A small box on the neck of a hand-guided tool houses its pneumatic logic. The neck is a 50 mm square tube, and the box's back lies on its front face. From the middle of that back, the neck offers M4 threads at ±10 mm across and ±56 mm up and down. A 32 mm hole for four air tubes is 34 mm up. Flanges on the neck limit the height to 75 mm each way; the lower one is Ø104 about the neck's axis.

Inside go three valves, 18 mm wide and 70, 60 and 40 mm long. They are 32 mm high with their tube ports, and each has two M5 threads on the middle line of its foot, 50, 40 and 20 mm apart in turn. A removable lid, screwed on a 118 mm square, carries a selector valve that reaches 43 mm behind it. A 20 mm conduit leaves downward through an M25 gland. Make 60 a year, painted, for indoor use.

Tube bends set the depth. The valves' ports end 33.5 mm above the back, and 4 mm tubes need room to turn. With walls 91.5 mm deep there are 58 mm left above them. The selector valve hangs down the middle, so the three valves stand on either side of it.

The box is 140 mm square, which leaves 5 mm to each flange on the neck. It is cut by laser from 1.5 mm DC01 and folded into a tray with four walls and open corners. Nothing is welded.

All fixings are plain holes in the back: four for the neck, six for the valves and four for the posts that carry the lid. A 25 mm hole takes a grommet in line with the neck's opening.

The gland's hole is in the lower wall, 34 mm to the side and 56 mm from the back. There a gland 33 mm across passes the lower flange with 19 mm to spare.

The part in build123d (millimetres):

```python
"""Selector box.

It lies on its back: the origin is the middle of the face that meets the neck, y points up the neck and z away from it.
BOX_Z and NECK_HOLE_Z are heights on the whole tool; only their difference counts here.
"""

from build123d import *

DOWN = (Align.CENTER, Align.CENTER, Align.MAX)
CUT = Mode.SUBTRACT


def square_of(pitch_x, pitch_y, x=0, y=0):
    return [(x + a * pitch_x / 2, y + b * pitch_y / 2) for a in (-1, 1) for b in (-1, 1)]


CLEAR = {3: 3.4, 4: 4.5, 5: 5.5, 6: 6.6, 8: 9, 10: 11, 12: 13.5}
SHEET = 1.5
SHEET_R = 1.5
GROMMET_HOLE = 25
NECK_HOLE_Z = -311
BOX_SIDE = 140
BOX_D = 91.5
BOX_Z = -345
BOX_SCREW_PITCH = 118
BOX_FIXINGS = square_of(20, 112)
CLAMP_VALVE, PERMIT_GATE, LOAD_GATE = ((-42, -4), 6), ((42, -23), 5), ((42, 29), 3)  # the valves on its floor: place and number of ports
PORT_PITCH = 10
GLAND_AT = (-34, 56)
GLAND_HOLE = 25.5
Y = Vector(0, 1, 0)
Z = Vector(0, 0, 1)


def rounded(corners):
    """A sketch through (x, y, radius) corners."""
    with BuildSketch() as sketch:
        Polygon(*[c[:2] for c in corners], align=None)
        for x, y, radius in corners:
            if radius:
                fillet(sketch.vertices().sort_by_distance((x, y, 0))[0], radius)
    return sketch.sketch


def facing(points, out, x=None):
    return Locations(*[Plane(p, x_dir=x, z_dir=out) for p in points])


def folded(corners, t, r):
    """The section of a folded sheet. corners runs along its outside, turning left at each bend."""
    points = [Vector(*c) for c in corners]
    normals = [Z.cross(b - a).normalized() * t for a, b in zip(points, points[1:])]
    inside = [points[0] + normals[0], *[p + a + b for p, a, b in zip(points[1:], normals, normals[1:])], points[-1] + normals[-1]]
    bent = [0, *[1] * (len(points) - 2), 0]
    return rounded([(p.X, p.Y, k * (r + t)) for p, k in zip(points, bent)] + [(p.X, p.Y, k * r) for p, k in zip(inside, bent)][::-1])


def tray(w, h, depth):
    """A sheet tray that stands on z = 0, with four folded walls and open corners."""
    bend = SHEET + SHEET_R
    with BuildPart() as pan:
        for plane, across, along in ((Plane.XZ, w, h), (Plane.YZ, h, w)):
            section = folded([(-across / 2, depth), (-across / 2, 0), (across / 2, 0), (across / 2, depth)], SHEET, SHEET_R)
            extrude(plane * section, amount=along / 2 - bend, both=True)
    return pan.part


def port_row(count):
    """The places of a small valve's ports, from its middle."""
    return [(k - (count - 1) / 2) * PORT_PITCH for k in range(count)]


BOX_POSTS = square_of(BOX_SCREW_PITCH, BOX_SCREW_PITCH)
BLOCK_SCREWS = [(x, y + port_row(ports)[end]) for (x, y), ports in (CLAMP_VALVE, PERMIT_GATE, LOAD_GATE) for end in (0, -1)]

with BuildPart() as box:
    add(tray(BOX_SIDE, BOX_SIDE, BOX_D))
    with Locations(*BOX_POSTS, *BLOCK_SCREWS):
        Hole(CLEAR[5] / 2)
    with Locations(*BOX_FIXINGS):
        Hole(CLEAR[4] / 2)
    with Locations((0, NECK_HOLE_Z - BOX_Z)):
        Hole(GROMMET_HOLE / 2)
    with facing([(GLAND_AT[0], -BOX_SIDE / 2, GLAND_AT[1])], -Y):
        Cylinder(GLAND_HOLE / 2, SHEET, align=DOWN, mode=CUT)

result = box.part
```
